A hand pump's lever needs a fulcrum that can rock, so that the plunger runs straight. Two identical links, one each side, tie the lever to the pump's casting. That makes 8,000 a year.
- Lower pin: 8 mm, through a cast lug 6.8 mm thick at the pin and up to 8.5 mm at its foot.
- Upper pin: 8 mm, 65 mm straight above the lower one with the lever down. There both links go between the lever's two plates, 6.6 mm apart.
- Both pins share one middle plane.
- As the lever swings, the upper pin moves up to 5 mm sideways.
- At the overload pressure the pair is pulled with 4,260 N, at every stroke.

Below, the pair must straddle the lug; above, it must fit into 6.6 mm. So each link is a flat strip with a 4.5 mm joggle. At the lug the two stand 9 mm apart, and at the top they lie against each other, 6.1 mm over both. One shape serves both sides, turned round.

At 8,000 a year a die pays: the link is pierced and blanked from 3.04 mm S355, 16 mm wide with round ends, then joggled on the brake. The bends are only 8° with a 6 mm inside radius, and lie at least 10 mm clear of the 8.3 mm holes, so the holes stay round.

Each link pulls 2,130 N. Across a hole that is 2,130 N / 23.4 mm² = 91 MPa. At the upper bend the strip lies 1.25 mm off the line of pull, which adds bending and makes about 150 MPa.

The model, in FreeCAD:

```python
"""Link, lying down: the lower pin's axis is Z, +X points up to the upper pin, and Z = 0 is the pair's middle plane."""

from math import cos, radians, sin, tan

import FreeCAD as App
import Part
from FreeCAD import Vector

PIVOT_HOLE = 8.3
STRIP_T = 3.04
LINK_L, LINK_W, JOGGLE, JOGGLE_Z, JOGGLE_ANGLE, BEND_R = 65, 16, 4.5, 15, 8, 6


def bend(centre, radius, *angles):
    """Start, middle and end point of a bend, seen in the XZ plane."""
    return [centre + Vector(radius * cos(radians(a)), 0, radius * sin(radians(a))) for a in angles]


# Side profile of the joggled strip; both faces of a bend share its centre
setback = (BEND_R + STRIP_T / 2) * tan(radians(JOGGLE_ANGLE / 2))
joggle_end = JOGGLE_Z + JOGGLE / tan(radians(JOGGLE_ANGLE))
c1 = Vector(JOGGLE_Z - setback, -LINK_W, JOGGLE - BEND_R)
c2 = Vector(joggle_end + setback, -LINK_W, STRIP_T + BEND_R)
a1 = (90, 90 - JOGGLE_ANGLE / 2, 90 - JOGGLE_ANGLE)
a2 = (270 - JOGGLE_ANGLE, 270 - JOGGLE_ANGLE / 2, 270)

top1 = bend(c1, BEND_R + STRIP_T, *a1)
top2 = bend(c2, BEND_R, *a2)
bottom2 = bend(c2, BEND_R + STRIP_T, *reversed(a2))
bottom1 = bend(c1, BEND_R, *reversed(a1))

start_top = Vector(-LINK_W, -LINK_W, JOGGLE + STRIP_T)
start_bottom = Vector(-LINK_W, -LINK_W, JOGGLE)
end_top = Vector(LINK_L + LINK_W, -LINK_W, STRIP_T)
end_bottom = Vector(LINK_L + LINK_W, -LINK_W, 0)

profile = Part.Wire([
    Part.makeLine(start_top, top1[0]),
    Part.Arc(*top1).toShape(),
    Part.makeLine(top1[2], top2[0]),
    Part.Arc(*top2).toShape(),
    Part.makeLine(top2[2], end_top),
    Part.makeLine(end_top, end_bottom),
    Part.makeLine(end_bottom, bottom2[0]),
    Part.Arc(*bottom2).toShape(),
    Part.makeLine(bottom2[2], bottom1[0]),
    Part.Arc(*bottom1).toShape(),
    Part.makeLine(bottom1[2], start_bottom),
    Part.makeLine(start_bottom, start_top),
])
strip = Part.Face(profile).extrude(Vector(0, 2 * LINK_W, 0))

# Outline with round ends
r = LINK_W / 2
outline = Part.Wire([
    Part.makeLine(Vector(0, -r, -LINK_W), Vector(LINK_L, -r, -LINK_W)),
    Part.Arc(Vector(LINK_L, -r, -LINK_W), Vector(LINK_L + r, 0, -LINK_W), Vector(LINK_L, r, -LINK_W)).toShape(),
    Part.makeLine(Vector(LINK_L, r, -LINK_W), Vector(0, r, -LINK_W)),
    Part.Arc(Vector(0, r, -LINK_W), Vector(-r, 0, -LINK_W), Vector(0, -r, -LINK_W)).toShape(),
])
link = strip.common(Part.Face(outline).extrude(Vector(0, 0, 2 * LINK_W)))

for x in (0, LINK_L):
    link = link.cut(Part.makeCylinder(PIVOT_HOLE / 2, 2 * LINK_W, Vector(x, 0, -LINK_W)))

result = link
Part.show(result)
```
